- Carries one side of a camera ball that tilts through 140° in a fork; a motor carries the other side.
- Datum: outer face of the fork's arm, counted inward.
- The arm is nylon, 3.4 thick, with a 12.8 hole.
- A 6800 bearing (10 × 19 × 5, inner ring 12.9 outside) sits in the ball from 4 to 9.
- The cameras' leads pass through the middle, in a rubber liner for a 6 mm hole.
- Only the bearing's inner ring may be touched.
- A domed cap leaves 10 free outside the arm.
- Load: ball of 0.3 kg at 3.6 g, about 11 N.
- Outdoors; 150 a year.

At 11 N strength is no issue. The part has to line up a bearing and let cables through, so it is a small hollow turned piece in 6061. Both seats and the bore are cut in one chucking and so run true to each other.

A 16 mm flange, 2 mm thick, stops it against the arm's outside. The 12.5 mm seat passes the arm with 0.3 mm of play. While the glue sets, the axle can find the line of the motor opposite.

This seat runs on to 4 mm and forms the bearing's shoulder. At 12.5 mm it stays inside the 12.9 mm inner ring, so it never rubs on the rest of the bearing. The journal is 9.97 mm, which leaves 0.03 mm for retaining compound, and it ends 0.5 mm behind the bearing. With the 6 mm bore its wall is still 2 mm.

The model, in OpenSCAD:

```openscad
// Tilt axle. Hollow, for the cameras' leads; z runs inward from the outside of the yoke's arm

$fn = 96;

BALL_HALF = 33;
CHEEK_X = 33.6;
ARM_WALL = 3.4;

CHEEK_OUT = CHEEK_X + ARM_WALL;
AXLE_D = 10;
AXLE_SEAT = 12.5;
BEARING_W = 5;
BEARING_PLAY = 0.03;  // both rings are set with retaining compound

shoulder = CHEEK_OUT - BALL_HALF;
end = shoulder + BEARING_W + 0.5;
journal = (AXLE_D - BEARING_PLAY) / 2;

rotate_extrude()
    polygon([
        [3, -2],
        [8, -2],
        [8, 0],
        [AXLE_SEAT / 2, 0],
        [AXLE_SEAT / 2, shoulder],
        [journal, shoulder],
        [journal, end - 0.4],
        [journal - 0.4, end],
        [3, end]
    ]);
```
